A belt pulley on a motor shaft must sit 6 mm forward of the shaft's shoulder to line up with its belt. Something has to fill that distance and turn with the shaft.

From the shoulder, going forward: the shaft is 19 mm in diameter, the shoulder 24 mm with a 0.5 mm chamfer, and the pulley's hub 39 mm across. The key begins 7 mm from the shoulder. Just behind the shoulder, 1 mm back, is the fixed face of the motor's seal housing. The belt pushes the pulley sideways with perhaps a tenth of its 435 N load, 44 N, in either direction. Speed is up to 4,000 rpm, in coolant mist. Fitters take it off and put it back by hand. 3,000 a year.

The length decides where the belt runs, so this is a solid steel ring, 6 mm long, that won't creep or wear shorter as plastic could. The load is small: 44 N on the 110 mm² that touches the shoulder is 0.4 MPa.

The bore is 19.1 mm, loose enough to slide on by hand and close enough to stay nearly central. The outside is 26 mm. That covers the whole shoulder and stays well inside the hub. The ring ends at the shoulder, so it keeps the 1 mm gap to the seal housing, and it stops 1 mm short of the key.

All edges are broken by 0.3 mm, so a burr can't hold the pulley off its place, and either end can go first.

It is turned from free-cutting 11SMnPb30 bar: bore and outside in one chucking, then the parted side is faced to length. Blackening and oil slow down rust.

The model, in CadQuery:

```python
"""Pulley spacer."""

import cadquery as cq

SHAFT_END_L = 50
PULLEY_L = 44
SPACER_BORE, SPACER_D, SPACER_L, SPACER_EDGE = 19.1, 26, SHAFT_END_L - PULLEY_L, 0.3


# A ring whose four edges are broken.
result = (
    cq.Workplane("XY")
    .circle(SPACER_D / 2)
    .circle(SPACER_BORE / 2)
    .extrude(SPACER_L)
    .faces("<Z or >Z")
    .edges()
    .chamfer(SPACER_EDGE)
)
```
